Please design the cylinder sleeve of a small hydraulic hip damper. A steel piston of 13.99 mm runs in it, and the fitter turns it to choose where free swing ends: three settings, 1.5 mm apart.

Heights are from the trunnion axis. The damper body has an 18 mm bore with its floor at 5.5, and below that an 8 mm guide that opens at -7.5. The gland's face is at 30.5. The piston's lower face travels from about 22.6 down to 9.2. A 5 mm window in the front of the bore, centred at 15.5, takes the free-swing oil. Two throttles open into the bore at 9.8, and the rod side's oil leaves at 29. A sprung 2.5 mm ball presses from the rear at -3.5 to hold the setting.

Pressure above the piston reaches 220 bar. The sleeve must turn by hand tool from below. We build 300 a year.

Phosphor bronze runs well against a steel piston, and nearly every face is round, so the sleeve is turned. Its 14 mm bore is honed after the ports are drilled, because the piston crosses them and a burr would score it. The hone runs out in a relief near the floor.

Three 1.5 mm ports stand 120 degrees apart at 14, 15.5 and 17 mm. Whichever faces the window ends the free swing when the piston covers it. Three dimples in the stem, each opposite its port, catch the ball. Oil for the throttles and from the rod side passes through recesses all round the sleeve, so those ways stay open at every setting.

One O-ring groove parts the two pressures and another seals the stem. The wall is 1.2 mm at the upper groove: 22 MPa × 7 / 1.2 = 128 MPa. The top stops 0.15 mm short of the gland, which leaves the sleeve free to turn. A 6 mm hexagon below takes a spanner.

The model, in CadQuery:

```python
"""Hip sleeve."""

import math
import cadquery as cq

POINTS = {"drill": 140, "dimple": 118}
RUN = 0.04  # running clearance, off the shaft


def sin(angle):
    return math.sin(math.radians(angle))


def cos(angle):
    return math.cos(math.radians(angle))


def tan(angle):
    return math.tan(math.radians(angle))


HD_BOTTOM = -7.5
HD_BORE = 18
HD_FLOOR = 5.5
HD_GLAND = 30.5
HD_PISTON = 14
NEEDLE_Z = 9.8
WINDOW_Z = 15.5
TOP_PORT_Z = 29
STEM_END = -11.5
DETENT_Z = -3.5
HD_SLEEVE_R, HD_STUB_R, SLEEVE_TOP, SLEEVE_SEAL_Z = (HD_BORE - 0.03) / 2, (8 - RUN) / 2, HD_GLAND - 0.15, 23.5
SLEEVE_FLOOR, HONE_FROM = 8, 9.6  # the bore is honed once its ports are drilled, and the hone runs out in a relief
FREE_PORTS = ((0, WINDOW_Z), (120, WINDOW_Z - 1.5), (240, WINDOW_Z + 1.5))  # turn, height: the port that faces the window sets the free swing, and a ball plunger holds it there
HIP_SLEEVE = [(0, STEM_END), (3.1, STEM_END), (3.5, STEM_END + 0.4), (3.5, HD_BOTTOM), (HD_STUB_R, HD_BOTTOM + 0.5), (HD_STUB_R, 1), (2.8, 1), (2.8, 3), (HD_STUB_R, 3), (HD_STUB_R, HD_FLOOR), (8.5, HD_FLOOR), (HD_SLEEVE_R, HD_FLOOR + 0.5),
              (HD_SLEEVE_R, NEEDLE_Z - 2), (8.2, NEEDLE_Z - 2), (8.2, NEEDLE_Z + 1), (HD_SLEEVE_R, NEEDLE_Z + 1), (HD_SLEEVE_R, SLEEVE_SEAL_Z - 0.65), (8.2, SLEEVE_SEAL_Z - 0.65), (8.2, SLEEVE_SEAL_Z + 0.65), (HD_SLEEVE_R, SLEEVE_SEAL_Z + 0.65),
              (HD_SLEEVE_R, 26.7), (8.2, 27.5), (8.2, SLEEVE_TOP), (HD_PISTON / 2 + 0.3, SLEEVE_TOP), (HD_PISTON / 2, SLEEVE_TOP - 0.6),
              (HD_PISTON / 2, HONE_FROM), (HD_PISTON / 2 + 0.15, HONE_FROM), (HD_PISTON / 2 + 0.15, SLEEVE_FLOOR), (0, SLEEVE_FLOOR)]
# kind, at, way, diameter, depth
HIP_SLEEVE_PORTS = [*[("drill", (9 * cos(turn), 9 * sin(turn), z), (-cos(turn), -sin(turn), 0), 1.5, 3) for turn, z in (*FREE_PORTS, (0, NEEDLE_Z - 1), (0, TOP_PORT_Z))],
                    *[("dimple", (-4 * cos(turn), -4 * sin(turn), DETENT_Z), (cos(turn), sin(turn), 0), 2, 0.4) for turn, _ in FREE_PORTS]]
SLEEVE_KEY = 6  # across the flats of the hexagon at the stem's lower end, for a spanner


def turned(corners):
    """A profile of radii and heights, revolved about Z."""
    return cq.Workplane("XZ").polyline(corners).close().revolve(360, (0, 0, 0), (0, 1, 0))


def drill(body, holes):
    for kind, at, way, d, depth in holes:
        r = d / 2
        tool = turned([(0, 0), (r, 0), (r, depth), (0, depth + r / tan(POINTS[kind] / 2))])
        axis = cq.Plane(origin=at, normal=way)
        body = body.cut(tool.val().moved(cq.Location(axis)))
    return body


def cut_flats(body, across, low, high):
    """Mills a hexagon on what is round."""
    waste = cq.Workplane("XY").workplane(offset=low).circle(across).polygon(6, across / cos(30)).extrude(high - low)
    return body.cut(waste)


sleeve = turned(HIP_SLEEVE)
sleeve = cut_flats(sleeve, SLEEVE_KEY, STEM_END, HD_BOTTOM)
sleeve = drill(sleeve, HIP_SLEEVE_PORTS)

result = sleeve
```
